Inside the hollow head of a serving robot, one part carries the lit face and both ears, and joins them to the neck. All positions are from the head's centre, in mm.

- Neck: three posts with M6 threads end 127 below, on a 68 circle: one at the rear, two at 60 degrees either side of the front. Leads rise in the middle through a 26 opening.
- Face: a circuit board 180 x 136 that looks forward, its middle 14 above the centre. Its fixing holes are 168 x 124 apart, for M3, and its plug points back at 64 to the robot's left (+x) and 40 below.
- Ears: housings seat on upright faces 128 to each side, with M3 screws on a 42 square. A loudspeaker's back needs a 49 opening there.
- The head's inside radius is 171.
- Visitors see this part through a smoked visor, behind the lamps.
- Somebody may push the head with 65 N.
- 150 are needed a year.

The neck, the face and the two ears ask for four faces in three directions. One sheet with three bends gives them all: an upright plate for the face, a foot folded back over the posts, and an ear folded back on each side. I use 3 mm aluminium 5052, which bends without cracking.

A 65 N push at the head's centre acts 127 mm above the foot and bends the plate with 8.3 N m. At the foot the plate is 100 mm wide, so it sees about 54 MPa, well under the alloy's yield.

The face plate stands 40 mm ahead of the centre, and the ears reach back past the ear axis to hold all four screws round the 49 mm opening. Twelve pressed-in M3 nuts take face and ears, because there is no room for a spanner once the head is built. A 30 mm hole behind the plug takes a rubber bush for the lead.

Black paint makes the plate a dark ground for the lamps.

CAD program (FreeCAD, mm):

```python
"""Head yoke."""

import math
import FreeCAD as App
import Part
from FreeCAD import Vector

X, Y, Z = Vector(1, 0, 0), Vector(0, 1, 0), Vector(0, 0, 1)
SIDES = (1, -1)  # left, right
CLEAR = {3: 3.4, 4: 4.5, 5: 5.5, 6: 6.6, 8: 9}  # clearance holes, ISO 273 medium; a hole of the screw's own size is tapped
CLINCH = {3: (4.2, 6.3, 1.5), 4: (5.4, 7.9, 2)}  # self-clinching nuts: hole, body, height
GA11 = 3.04
HEAD_Y = -18
HEAD_Z = 1226
FACE_V = 14
FACE_HOLES = (168, 124)
FACE_SOCKET = (64, -54)
TIE_L = 160
GROMMET_HOLE = 30
SHOULDER_Z = 955
SOCKET = 31.75
SHOULDER_TOP = SHOULDER_Z - SOCKET / 2
NECK_PCD, NECK_HOLE, YOKE_Z = 68, 26, SHOULDER_TOP + TIE_L
YOKE_T, YOKE_Y, YOKE_X, YOKE_EAR, YOKE_FOOT, YOKE_TOP = GA11, -58, 128, 84, (100, 90), (70, 115)
SPEAKER_CUT = 49
SPEAKER_HOLES = 42


def at(point, axis, across):
    return App.Placement(Vector(*point), App.Rotation(across, axis.cross(across), axis, "ZXY"))


def corners(x, y):
    return [(i * x, j * y) for j in (-1, 1) for i in SIDES]


def polar(r, angle):
    """A point at an angle from the front toward +x."""
    return Vector(r * math.sin(math.radians(angle)), -r * math.cos(math.radians(angle)), 0)


NECK_POSTS = [(p.x, p.y + HEAD_Y) for p in (polar(NECK_PCD / 2, a) for a in (60, -60, 180))]


def holes(d, places, axis, length=10):
    """Cutters for holes along an axis, centred on each place."""
    return [Part.makeCylinder(d / 2, length, Vector(*p) - axis * (length / 2), axis) for p in places]


def flange(width, height, t, corner=4):
    """A flange bent up at right angles on an inner radius of 1.2 x its thickness; its outer face lies at y = 0."""
    r = bend_radius(t)
    b = r + t
    c = math.sqrt(0.5)

    def point(y, z):
        return Vector(-width / 2, y, z)

    profile = Part.Wire([
        Part.Arc(point(-b, 0), point(-b + b * c, b - b * c), point(0, b)).toShape(),
        Part.LineSegment(point(0, b), point(0, height)).toShape(),
        Part.LineSegment(point(0, height), point(-t, height)).toShape(),
        Part.LineSegment(point(-t, height), point(-t, b)).toShape(),
        Part.Arc(point(-t, b), point(-b + r * c, b - r * c), point(-b, t)).toShape(),
        Part.LineSegment(point(-b, t), point(-b, 0)).toShape(),
    ])
    bent = Part.Face(profile).extrude(Vector(width, 0, 0))
    ends = [e for e in bent.Edges
            if abs(e.CenterOfMass.z - height) < 1e-4 and abs(abs(e.CenterOfMass.x) - width / 2) < 1e-4]
    return bent.makeFillet(corner, ends)


def bend_radius(t):
    return round(1.2 * t, 1)


def setback(t):
    return bend_radius(t) + t


back, foot, y = setback(YOKE_T), YOKE_Z - HEAD_Z, YOKE_Y - HEAD_Y
right = [(YOKE_FOOT[0] / 2, foot + back), (YOKE_X - back - 8, -YOKE_EAR / 2 - 20), (YOKE_X - back, -YOKE_EAR / 2), (YOKE_X - back, YOKE_EAR / 2),
         (YOKE_X - back - 8, YOKE_EAR / 2 + 20), YOKE_TOP]
outline = [Vector(x, y, z) for x, z in right + [(-x, z) for x, z in right[::-1]]]
plate = Part.Face(Part.makePolygon(outline + outline[:1])).extrude(Vector(0, YOKE_T, 0))

flanges = [flange(*YOKE_FOOT, YOKE_T, 25).transformed(at((0, y, foot), Y, X).toMatrix())]
for s in SIDES:
    flanges.append(flange(YOKE_EAR, 36 - y, YOKE_T, 12).transformed(at((s * YOKE_X, y, 0), Y, Z * s).toMatrix()))
yoke = plate.multiFuse(flanges).removeSplitter()

cutters = holes(CLINCH[3][0], [(x, y, v + FACE_V) for x, v in corners(FACE_HOLES[0] / 2, FACE_HOLES[1] / 2)], Y)
cutters += holes(GROMMET_HOLE, [(FACE_SOCKET[0], y, FACE_SOCKET[1] + FACE_V)], Y)
cutters += holes(CLEAR[6], [(u, v - HEAD_Y, foot) for u, v in NECK_POSTS], Z)
cutters += holes(NECK_HOLE, [(0, 0, foot)], Z)
cutters += holes(SPEAKER_CUT, [(s * YOKE_X, 0, 0) for s in SIDES], X)
cutters += holes(CLINCH[3][0], [(s * YOKE_X, u, v) for s in SIDES for u, v in corners(SPEAKER_HOLES / 2, SPEAKER_HOLES / 2)], X)

result = yoke.cut(Part.makeCompound(cutters)).removeSplitter()
Part.show(result)
```
